Three sliding catches, 120° apart, lock a drone's round probe in an underwater socket, each holding 170 N along the socket's axis. From that axis, the probe's radius is 39.5 mm and its groove's 32.5; the catch must clear a bore of radius 42 when open, move 9 mm inward, and stay within 72. It slides in an acetal guide 16.3 wide and 10 deep, and a cam slot moves it by a 5 mm pin that stands at radius 60 when open. The probe may stop up to 3 mm short of its seat and has to be pulled in; sea water surrounds everything, and the yearly number is 36.

A small block with flat sliding faces is milled from flat bar. 316 stainless slides well on acetal and stands the sea on its open faces. In narrow gaps, such as the guide and the pin's hole, it can pit, so the pawls are to be rinsed in fresh water and looked at whenever the socket comes ashore.

At 30 × 16 × 9.6 mm it has 0.3 mm of play in width and 0.4 in depth. Open, its tip lies flush with the 42 mm bore; shut, it stands at 33 and enters the groove by 6.5 mm. The pin's hole is 18 mm behind the tip, which puts the pin at radius 60, and it is reamed for a press fit.

The holding edge has a 4 mm chamfer at 45°, which draws a short probe home as the pawl moves in. A 3 mm chamfer would be too small for a probe that stops the full 3 mm short: the pawl's corner would only just meet the groove's edge, and the 0.4 mm of play in depth could set the blunt tip on the probe's rim, so only 2.6 mm would be sure. With 4 mm, 4 − 0.4 = 3.6 mm are sure. Beyond the chamfer 2.5 mm of flat still hold at the pawl's middle and 1.7 mm at its sides, as the probe's rim is round. That is 2.2 mm on average, so 170 N press with 170 / (2.2 × 16) = 4.8 MPa. The other tip edge has a 1 mm chamfer. Rounded rear corners of 4 mm suit a guide cut with a round tool.

The model, in CadQuery:

```python
"""Pawl. Its tip lies on x = 0; z = 0 is the holding face, whose chamfer draws home a probe that is up to 3 short."""

import cadquery as cq

PRESS = 0.02
GUIDE = 84
PAWL = (30, 16, 9.6)
PAWL_PIN = 5
PAWL_PIN_R = 60
PAWL_LEAD, PAWL_DRAW = 1, 4  # chamfers toward the mouth and on the holding face, where the guide's play can take 0.4

length, width, thick = PAWL
pawl = (
    cq.Workplane("XY")
    .box(length, width, thick, centered=(False, True, False))
    .edges("|Z and >X")
    .fillet(4)
    .edges("<X and >Z")
    .chamfer(PAWL_LEAD)
    .edges("<X and <Z")
    .chamfer(PAWL_DRAW)
    # cam pin
    .faces(">Z")
    .workplane(origin=(PAWL_PIN_R - GUIDE / 2, 0, thick))
    .hole(PAWL_PIN - PRESS)
)

result = pawl
```
